A ball screw hangs from this block at the top of a lifting column. Datum: the column's seat, its centre line, and the block's lower face.

- The seat lies between two shoulders 91 apart; M5 threads 76 apart, at 16 and 32 above the lower face. It is two strips, 57 apart; between them the column lies 4 deeper, which clears the bearing cap by 1.
- Screw axis: 19 in front of the seat. Two bearings, 28 outside and 8 wide each, go in from above; a 44 mm cap with M3 screws on a 36 mm circle clamps them.
- Two buffers with M4 studs hang below, 33 either side of the axis and 33 in front of the seat.
- With the buffers fully squeezed, the ball nut's flange, 48 wide, reaches the lower face and its screw heads go 5 beyond.
- Thrust: 720 N, peak 2,150 N, both ways.
- 40 a year.

The bearing bore sets the screw's line, so it has to be true to the seat. I mill the block from 6061 in three set-ups. It is 90.9 mm wide, which gives 0.1 mm of play between the shoulders.

The bore is 15.8 mm deep for 16 mm of bearings. They stand 0.2 mm proud, so the cap clamps them and not the block. Below them the hole narrows to 22 mm. That ledge has 236 mm², and 2,150 N on it is 9 MPa.

The block is 40 mm long. A relief 52 mm wide and 10 deep across its lower face takes the nut's screw heads, with 5 mm to spare. Four long M5 screws pass from the front, their heads sunk 7.5 mm.

The part in build123d (millimetres):

```python
"""Bearing block. It sits between the housing's guide shoulders with 0.1 of play.

x runs across from the centre line, y to the front with the seat at y = 10, z up from the lower face.
"""

import math
from collections import namedtuple
from build123d import *

GUIDE = 15
COLUMN_PAD = 10
LIFT_GUIDE_Y = 38
SCREW_Z = 29
SHOULDER = LIFT_GUIDE_Y + GUIDE / 2
LIFT_BUFFERS = ((-33, 43), (33, 43))
NUT_RELIEF = (52, 10)  # room in the bearing block for the nut's flange while the buffers give
THRUST_LENGTH, THRUST_TOP, NIP = 40, 54, 0.2  # the bearings stand proud by NIP, so that their cap clamps them
THRUST_BEARING = (12, 17.1, 28, 8)
CAP_CIRCLE = 36
COARSE = {3: 0.5, 4: 0.7, 5: 0.8, 6: 1, 12: 1.75}
CLEARANCE = {3: 3.4, 4: 4.5, 5: 5.5, 6: 6.6, 12: 14}
COUNTERBORE = {3: 6.5, 4: 8, 5: 9.5, 6: 11, 12: 20}
LEAD_IN = 0.5
UP = (0, 0, 1)
DOWN = (0, 0, -1)
SOUTH = (0, -1, 0)
BELOW = (Align.CENTER, Align.CENTER, Align.MAX)
Holes = namedtuple("Holes", "kind d points way depth through head sink pitch", defaults=(0, 0, 0))


def tapped(d, points, way, depth, through=False, pitch=None):
    return Holes("tap", d, points, way, depth, through, pitch=pitch or COARSE[d])


def cleared(screw, points, way, depth, sink=0):
    return Holes("drill", CLEARANCE[screw], points, way, depth, True, COUNTERBORE[screw], sink)


def drilled(d, points, way, depth):
    return Holes("drill", d, points, way, depth, True)


def bored(d, point, way, depth, through=False):
    """An H7 seat with a lead-in."""
    return Holes("bore", d, [point], way, depth, through)


def cut_holes(holes):
    """Cuts a table of holes in the part being built; a blind thread's core runs three pitches on."""
    for h in holes.values():
        with Locations(*[Plane(p, z_dir=-Vector(h.way)).location for p in h.points]):
            Cylinder(h.d / 2, h.depth, align=BELOW, mode=Mode.SUBTRACT)
            if h.sink:
                Cylinder(h.head / 2, h.sink, align=BELOW, mode=Mode.SUBTRACT)
            if h.kind == "tap" and not h.through:
                Cylinder((h.d - h.pitch) / 2, h.depth + 3 * h.pitch, align=BELOW, mode=Mode.SUBTRACT)
            if h.kind in ("bore", "ream"):
                Cone(h.d / 2, h.d / 2 + LEAD_IN, LEAD_IN, align=BELOW, mode=Mode.SUBTRACT)


def row(count, pitch, middle=0):
    return [middle + (k - (count - 1) / 2) * pitch for k in range(count)]


def grid(dx, dy, z, x=0, y=0):
    return [(u, v, z) for u in row(2, dx, x) for v in row(2, dy, y)]


def bolt_circle(d, z):
    return grid(d / math.sqrt(2), d / math.sqrt(2), z)


def slab(x0, x1, y0, y1, z0, z1, mode=Mode.ADD):
    with Locations(((x0 + x1) / 2, (y0 + y1) / 2, (z0 + z1) / 2)):
        Box(abs(x1 - x0), abs(y1 - y0), abs(z1 - z0), mode=mode)


THRUST_SCREWS, THRUST_SCREW_X = (16, 2 * LIFT_GUIDE_Y), 24
THRUST_HOLES = {
    "passage": drilled(22, [(0, SCREW_Z, THRUST_LENGTH)], DOWN, THRUST_LENGTH),
    "bearing seat": bored(THRUST_BEARING[2], (0, SCREW_Z, THRUST_LENGTH), DOWN, 2 * THRUST_BEARING[3] - NIP),
    "cap": tapped(3, [(x, SCREW_Z + y, z) for x, y, z in bolt_circle(CAP_CIRCLE, THRUST_LENGTH)], DOWN, 7),
    "buffers": tapped(4, [(*p, 0) for p in LIFT_BUFFERS], UP, 9.5),
    "screws": cleared(5, [(x, THRUST_TOP, z) for z, x, _ in grid(*THRUST_SCREWS, 0, THRUST_SCREW_X)], SOUTH, THRUST_TOP - COLUMN_PAD, 7.5),
}

with BuildPart() as part:
    with BuildSketch():
        with Locations((0, COLUMN_PAD)):
            RectangleRounded(2 * SHOULDER - 0.1, THRUST_TOP - COLUMN_PAD, 1, align=(Align.CENTER, Align.MIN))
    extrude(amount=THRUST_LENGTH)
    slab(*row(2, NUT_RELIEF[0]), COLUMN_PAD, THRUST_TOP, 0, NUT_RELIEF[1], Mode.SUBTRACT)
    cut_holes(THRUST_HOLES)

result = part.part
```
